The moving end of a drag chain has to be held beside a gantry's steel end housing, and the cover over its cables needs a fixing there too. From the housing's outer face, the gantry's middle and the chain's underside as datum, the chain takes two M5 screws 70 and 100 mm out and 198 mm back; the cover's outer wall has its inner face 173 mm out, with screw holes 33 mm up, 195 and 285 mm back. Cables leave the chain rearward and rise into the housing, so the space above must stay open. Allow 100 N for the hanging chain with its cables; 120 sets are built a year.

One U-shaped bracket does both jobs. Its inner flange is welded to the housing, its floor carries the chain, and its outer flange takes the cover. The top stays open for the cables.

It is laser-cut from 3 mm DC01 and folded twice: 173 mm wide, 130 long, with 55 mm flanges. If the floor alone carries the chain as a cantilever, 100 N x 85 mm = 8.5 N m on 130 x 3² / 6 = 195 mm³ gives 44 MPa, so the flanges' help is not needed.

Four clinch nuts M5 take the screws, two in the floor and two in the outer flange, because nobody can hold loose nuts once the cables are in. The bracket is powder coated together with the housing after welding, with the nuts masked.

The part in build123d (millimetres):

```python
"""Box bracket.

The origin lies on the workshop floor under the gantry's middle, with x outward, y back and z up:
the housing's outer face is at x = 1465, the chain's underside at z = 737.
"""

from build123d import *

RIGHT = (1, 0, 0)
LEFT = (-1, 0, 0)
REAR = (0, 1, 0)
UP = (0, 0, 1)
DOWN = (0, 0, -1)
ON_BASE = (Align.CENTER, Align.CENTER, Align.MIN)
SHEET = 2
HEAVY = 3
CLINCH_HOLE = 6.4
SKIN_X = 1465
Y_TRAY = [(SKIN_X, 385), (SKIN_X, 335), (1635, 335), (1635, 385)]
BOX_X = 1640
BOX_BRACKET_Y, BOX_SCREWS = (175, 305), [(195, 770), (285, 770)]
Y_CHAIN = (120, 50, 200, 70, 2870, 490)
CHAIN_SCREWS = 30
CHAIN_SCREW_IN = 12
Y_BEND = (1550, -280, Y_TRAY[1][1] + SHEET + Y_CHAIN[1] / 2 + Y_CHAIN[2])


def span(pair):
    return abs(pair[1] - pair[0])


def about(size, middle=0):
    return middle - size / 2, middle + size / 2


def at_x(x, points):
    return [(x, y, z) for y, z in points]


def facing(points, way, frame=Location()):
    """Places at the points, each with its z along way."""
    return [frame * Plane(p, x_dir=REAR if way[0] else RIGHT, z_dir=way).location for p in points]


def boss(points, way, d, long, mode=Mode.ADD):
    with Locations(*facing(points, way)):
        Cylinder(d / 2, long, align=ON_BASE, mode=mode)


def drill(points, way, d, deep):
    boss(points, way, d, deep, Mode.SUBTRACT)


def outline(points):
    with BuildSketch() as sketch:
        with BuildLine():
            Polyline(*points, close=True)
        make_face()
    return sketch.sketch


def along_y(sketch, y, mode=Mode.ADD):
    """Extrudes an (x, z) sketch over the pair y."""
    extrude(Plane.XZ.offset(-min(y)) * sketch, span(y), dir=REAR, mode=mode)


def inset(points, by):
    """The open polyline that runs parallel to the points, on their left."""
    points = [Vector(p) for p in points]
    lefts = [Vector(UP).cross(b - a).normalized() for a, b in zip(points, points[1:])]
    moved = [p + (a + b) * (by / (1 + a.dot(b))) for p, a, b in zip(points, [lefts[0], *lefts], [*lefts, lefts[-1]])]
    return [(p.X, p.Y) for p in moved]


def folded(points, thick=SHEET, radius=None):
    """Section of a folded sheet that lies on the left of its mould line; the inside radius is one thickness."""
    radius, other = radius or thick, inset(points, thick)
    with BuildSketch() as section:
        add(outline([*points, *other[::-1]]))
        for a, b, c, twin in zip(points, points[1:], points[2:], other[1:]):
            turns_left = (Vector(b) - Vector(a)).cross(Vector(c) - Vector(b)).Z > 0
            inside, outside = (twin, b) if turns_left else (b, twin)
            fillet(section.vertices().sort_by_distance((*inside, 0))[0], radius)
            fillet(section.vertices().sort_by_distance((*outside, 0))[0], radius + thick)
    return section.sketch


Y_CHAIN_AT = Plane(Y_BEND, x_dir=REAR, z_dir=RIGHT).location


def placed(frame, points):
    return [tuple((frame * Pos(*p)).position) for p in points]


def chain_holes(chain, frame, moving, lift=0):
    """Where a chain's end bracket is screwed down, lift above the face that it lies on."""
    _, high, radius, _, fixed_run, moving_run = chain
    run, level = (moving_run, radius) if moving else (fixed_run, -radius)
    return placed(frame, [(run - CHAIN_SCREW_IN, level - high / 2 + lift, z) for z in about(CHAIN_SCREWS)])


seat = chain_holes(Y_CHAIN, Y_CHAIN_AT, True)
low, outer = seat[0][2] - HEAVY, BOX_X - SHEET
with BuildPart() as bracket:
    along_y(folded([(SKIN_X, low + 55), (SKIN_X, low), (outer, low), (outer, low + 55)], HEAVY), BOX_BRACKET_Y)
    drill(seat, DOWN, CLINCH_HOLE, HEAVY)
    drill(at_x(outer, BOX_SCREWS), LEFT, CLINCH_HOLE, HEAVY)

result = bracket.part
```
